Small samples are cleaned in this vessel by oxygen plasma at 0.3 to 0.6 mbar, lit by a coil outside it. The glow must be visible, and the vessel comes out forward for washing. Lengths are from its mouth.
- Inside: a 130 x 60 x 3 mm glass shelf, resting on its long edges.
- Door: its O-ring seals on an 88 mm circle, in a groove reaching 94.2 mm, with 614 N.
- Stop: a plastic face with an 85 mm bore, 7 mm back. The bore's edge has a 1.5 mm chamfer, which clears a fillet behind the flange.
- Felt pads, 12 mm wide, centred at 30.3 and 128.3. Their free circle is 79 mm; they want 1.5 mm of squeeze.
- Guard: 86 mm bore, closed at 172.3 by a wall with a 16 mm spout.
- Rear grommet: 12 mm bore, ending at 208.4. Behind it a 12.7 mm bore hose needs 20 mm of grip.
- Room air presses with 0.1 MPa.
- 400 a year.

Only an insulator lets the outside coil light the gas, and this one must also be clear and withstand oxygen plasma. Borosilicate does all three. Flange, end and outlet are worked on a glass lathe, the piece is annealed, and the flange's face is ground flat for the O-ring.

The tube is 82 mm outside, which squeezes the felt by 1.5 mm, and 76 mm inside, where the 60 mm shelf lies about 23 mm below the axis. Its 3 mm wall sees 0.1 × 41/3 = 1.4 MPa.

The rear end is the weak place. As a flat clamped plate it would see 0.75 × 0.1 × (38/3)² = 12 MPa. Its 6 mm rise and rounded rim lower that, but it needs a proof test. The round rim also leads the glass into the tighter felt.

The flange is 100 mm across, so flat glass reaches past the groove. The 12.7 mm outlet ends at 230 mm and leaves 21.6 mm for the hose.

CAD program (build123d, mm):

```python
"""Chamber."""

from build123d import *

CHAMBER_BORE, CHAMBER_L, GLASS_T = 76, 165, 3
FLANGE_D, FLANGE_T, MOUTH_R = 100, 7, 1
DOME_RISE, KNUCKLE_R = 6, 16
STUB_D, STUB_BORE, STUB_END, STUB_NOSE = 12.7, 9, 230, 0.8  # the outlet stands through the port grommet, for a 1/2 in bore hose and its clamp


def section(*points):
    """A half section of (radius, z) or (radius, z, corner radius) points, to revolve about z."""
    with BuildSketch(Plane.XZ) as sketch:
        with BuildLine():
            Polyline(*[p[:2] for p in points], close=True)
        make_face()
        for r, z, corner in [p for p in points if len(p) == 3]:
            fillet(sketch.vertices().sort_by_distance((r, z, 0))[0], corner)
    return sketch.sketch


def chamber_profiles():
    """Outside and inside, each from the flange's face to the stub's end."""
    inner, outer = CHAMBER_BORE / 2, CHAMBER_BORE / 2 + GLASS_T
    knuckle = CHAMBER_L - DOME_RISE
    outside = [(FLANGE_D / 2, 0, 1.5), (FLANGE_D / 2, FLANGE_T, 1.5), (outer, FLANGE_T, 2.5), (outer, knuckle + GLASS_T - 0.5, KNUCKLE_R + GLASS_T),
               (STUB_D / 2, CHAMBER_L + GLASS_T, 3), (STUB_D / 2, STUB_END, STUB_NOSE)]
    return outside, [(inner, 0, MOUTH_R), (inner, knuckle, KNUCKLE_R), (STUB_BORE / 2, CHAMBER_L, 5), (STUB_BORE / 2, STUB_END)]


outside, inside = chamber_profiles()
with BuildPart() as chamber:
    revolve(section(*outside, *reversed(inside)))

result = chamber.part
```
